This is the outer shell round the lower part of a spice mill, opaque and dark to match a painted steel motor head, and exposed to knocks; 100,000 are made a year. Heights count from the bed in the foot rim on which it stands. The rim's lip, 0.4 high, leaves 51.9 mm across at the bed and 53.3 at its top. At the top it is bonded over a clear plastic skirt that tapers 3.5° a side, from 56.7 mm across at 34.9 to 56 at 28.9, below an overhanging step 59 mm across. A chute 48.6 mm across passes through its lower end, and a 48.4 mm part must come out there for cleaning. Salt dust may reach it.

Stainless 304, painted and baked, matches the head and doesn't rust where a knock chips the paint. The shell is 0.5 mm thick and drawn as a cup. It follows the skirt's 3.5° taper all the way down, from 58 mm across at the top to about 54, so it leaves the punch easily, and its rounded lower edge lands within the lip.

The cup's bottom is pierced to 49.4 mm. That lets the chute and the 48.4 mm part through and leaves an inward flange that stands on the bed and stiffens the foot. The bend there has a 1 mm inside radius.

It is 34.4 mm high, so a seam of 0.5 mm stays under the step and takes up scatter from trimming. Round the skirt it leaves about 0.18 mm a side for adhesive.

The model, in CadQuery:

```python
"""Sleeve. A drawn cup."""

from math import radians, tan
import cadquery as cq

DRAFT = 1
SEAT_Z = 29
STEP_H = 7
FOOT_BED = 1.1
SLEEVE_R, SLEEVE_T, SLEEVE_TAPER = 29, 0.5, 3.5
SLEEVE_BEND = 1
SLEEVE_HOLE_R = 24.7
SEAM_GAP = 0.5
SLEEVE_H = SEAT_Z + STEP_H - SEAM_GAP - FOOT_BED


def lean(height, angle=DRAFT):
    """How far a drafted wall moves aside over its height."""
    return height * tan(radians(angle))


def corner(point):
    """Selects the corner of a sketch that lies nearest to the point."""
    return cq.selectors.NearestToPointSelector((*point, 0))


outer = lambda z: (SLEEVE_R - lean(SLEEVE_H - z, SLEEVE_TAPER), z)
inner = lambda z: (outer(z)[0] - SLEEVE_T, z)

side = (
    cq.Sketch()
    .polygon([
        (SLEEVE_HOLE_R, 0),
        outer(0),
        outer(SLEEVE_H),
        inner(SLEEVE_H),
        inner(SLEEVE_T),
        (SLEEVE_HOLE_R, SLEEVE_T),
        (SLEEVE_HOLE_R, 0),
    ])
    .vertices(corner(inner(SLEEVE_T)))
    .fillet(SLEEVE_BEND)
    .reset()
    .vertices(corner(outer(0)))
    .fillet(SLEEVE_BEND + SLEEVE_T)
    .reset()
)
sleeve = cq.Workplane("XZ").placeSketch(side).revolve(360, (0, 0, 0), (0, 1, 0))

result = sleeve
```
